The power electronics of a measuring machine are to be wired on the bench and dropped into the cabinet as one unit. Design what carries them; 200 a year.

Origin: midway between the first two fixing points. The cabinet floor has M4 threads at x = 0 and 416, y = ±66, each under an 8 mm spacer. Free room is x = −13 to 433 and y = −80 to 78, between wires that rise from the floor and a levelling foot. Within it two screw heads stand 6 mm over the floor, at x = 58 and 158, y = 42.

It carries three items, all centred on y = 0:
- a transformer of 4.6 kg at x = 358, with M5 holes at ±45 in x and ±48 in y
- a DC supply of 0.4 kg at x = 213, with M4 holes at ±70 in x
- a circuit board at x = 58, on standoffs at ±62 in x and ±45 in y

Once it is in, nobody can reach underneath. It must conduct to earth, and the air is slightly oily.

A flat plate is enough: 436 × 148 mm, 3 mm thick, with 5 mm corners. It reaches 10 mm past the end fixing points and stays inside the free room on all sides.

Nobody can hold a nut from below, so the transformer and supply screw into clinch nuts pressed into the plate: four holes of 6.4 mm for M5 and two of 5.4 mm for M4. The nuts stand 2 mm out underneath, within the spacers' 8 mm. The two screw heads on the floor end 2 mm under the plate, and no nut is over them. The board's standoffs are pressed into four 4.2 mm holes. Four 4.5 mm holes take the fixing screws.

The transformer decides the thickness. Its 45 N stands 58 mm from the last fixing points: 45 × 358 × 58/416 = 2250 N mm. Across a row of its holes the stress is about 11 MPa, and the loaded plate sags less than 1 mm in the middle.

S235 is laser cut flat with no bends, and zinc plated, which resists the oily air and keeps the surface conducting.

The part in build123d (millimetres):

```python
"""Tray. x here is the brief's x plus 72, and z = 0 is the plate's top."""

from build123d import *

X, Y, Z = Vector(1, 0, 0), Vector(0, 1, 0), Vector(0, 0, 1)
CUT = Mode.SUBTRACT


def seat(point, way, across=None):
    """A place whose z points along way: out of the work, for a screw."""
    return Location(Plane(point, x_dir=across or (Y if abs(way.X) > 0.99 else X), z_dir=way))


def seats(way, xs, ys, zs):
    return [seat((x, y, z), way) for x in xs for y in ys for z in zs]


def within(datum, places):
    return [datum * place for place in places]


def raised(places, height):
    return [place * Pos(0, 0, height) for place in places]


def both(half, middle=0):
    return (middle - half, middle + half)


def behind(places, depth):
    """The places on the far side of a wall, facing the other way: for nuts."""
    return [place * FLIP for place in raised(places, -depth)]


FLIP = Rot(180, 0, 0)
CLEAR = {3: 3.4, 4: 4.5, 5: 5.5, 6: 6.6, 8: 9, 10: 11}
CLINCH = {4: (5.4, 7.9, 2), 5: (6.4, 8.7, 2), 6: (8.7, 11, 4)}  # hole, body and its height
TRANSFORMER, SUPPLY, DRIVE_BOARD = Pos(430, 0), Pos(285, 0), Pos(130, 0)
TRAY_SCREWS = seats(Z, (72, 488), both(66), [0])
TRANSFORMER_SCREWS = seats(Z, both(45), both(48), [2])
SUPPLY_SCREWS = seats(Z, both(70), [0], [1.5])
DRIVE_POSTS = seats(Z, both(62), both(45), [-3])
TRAY_NUTS = {5: behind(within(TRANSFORMER, TRANSFORMER_SCREWS), 5), 4: behind(within(SUPPLY, SUPPLY_SCREWS), 4.5)}


def outline(points):
    """A sketch through corners (u, v), or (u, v, radius) where they are rounded."""
    if sum(a[0] * b[1] - b[0] * a[1] for a, b in zip(points, points[1:] + points[:1])) < 0:
        points = points[::-1]
    with BuildSketch() as sketch:
        Polygon(*[p[:2] for p in points], align=None)
        for u, v, radius in (p for p in points if len(p) == 3):
            fillet(sketch.vertices().sort_by_distance((u, v, 0))[0], radius)
    return sketch.sketch


def rectangle(us, vs, radius=0):
    return [(u, v, radius)[:3 if radius else 2] for u, v in ((us[0], vs[0]), (us[1], vs[0]), (us[1], vs[1]), (us[0], vs[1]))]


def prism(axis, points, span, mode=Mode.ADD, at=Location()):
    """An outline extruded over span along X (points are y, z), Y (x, z) or Z (x, y)."""
    plane, way = {"X": (Plane.YZ, X), "Y": (Plane.XZ, Y), "Z": (Plane.XY, Z)}[axis]
    face = at * Pos(way * span[0]) * Location(plane) * outline(points)
    run = (at * Pos(way * span[1])).position - (at * Pos(way * span[0])).position
    extrude(face, run.length, dir=run.normalized(), mode=mode)


def rod(d, span, places=(Location(),), mode=Mode.ADD):
    with Locations(*raised(places, sum(span) / 2)):
        Cylinder(d / 2, abs(span[1] - span[0]), mode=mode)


def bore(d, span, places=(Location(),)):
    rod(d, span, places, CUT)


def clear(places, thread, depth):
    bore(CLEAR[thread], (0, -depth), places)


with BuildPart() as part:
    prism("Z", rectangle((62, 498), both(74), 5), (-3, 0))
    clear(TRAY_SCREWS, 4, 3)
    for thread, places in TRAY_NUTS.items():
        bore(CLINCH[thread][0], (0, -3), places)
    bore(4.2, (0, 3), within(DRIVE_BOARD, DRIVE_POSTS))

result = part.part
```
